Something must keep a 3 V terminal and the pins of a slide switch from touching when wires are pushed about under a small vibrating bug. Both sit at a vertical wall with a flat 4.6 mm wide; measure from the flat's lower edge. The switch is glued across the wall from 1.5 mm upward, and that glue needs bare wall. The terminal, 0.8 mm wide with a solder lump of 1.2 mm, hangs 1.4 mm behind the wall's face and ends 2.2 mm below the edge. The switch's middle pin stands 1.85 mm ahead of the face and ends level with the edge. A motor weight spins 3.4 mm behind the face and must never be touched. Two go into each set, so 4,000 a year.

There is no load, only 3 V to keep apart, so a piece of self-adhesive PET film 0.1 mm thick is enough. It is a plain rectangle, 4.4 x 4.6 mm, cut on a steel-rule die.

The width fits the 4.6 mm flat with 0.1 mm to spare on each side, and covers the solder lump by 1.6 mm on each side. The top 1.5 mm sticks to the wall and stops where the switch's glue begins. The other 3.1 mm hangs free and ends 0.9 mm below the terminal. If a wire bends the film straight back, it still falls 0.3 mm short of the spinning weight.

CAD program (CadQuery, mm):

```python
"""Insulating flag, drawn lying flat.

The origin is the middle of its top edge, which sits 1.5 mm above the lower edge of the wall's flat; -y points down the wall.
The face at z = 0 sticks to the wall, and +z points ahead, toward the switch's pins.
"""

import cadquery as cq

FILM_T = 0.1
FLAG_W, FLAG_H = 4.4, 4.6

flag = (
    cq.Workplane("XY")
    .center(0, -FLAG_H / 2)
    .rect(FLAG_W, FLAG_H)
    .extrude(FILM_T)
)

result = flag
```
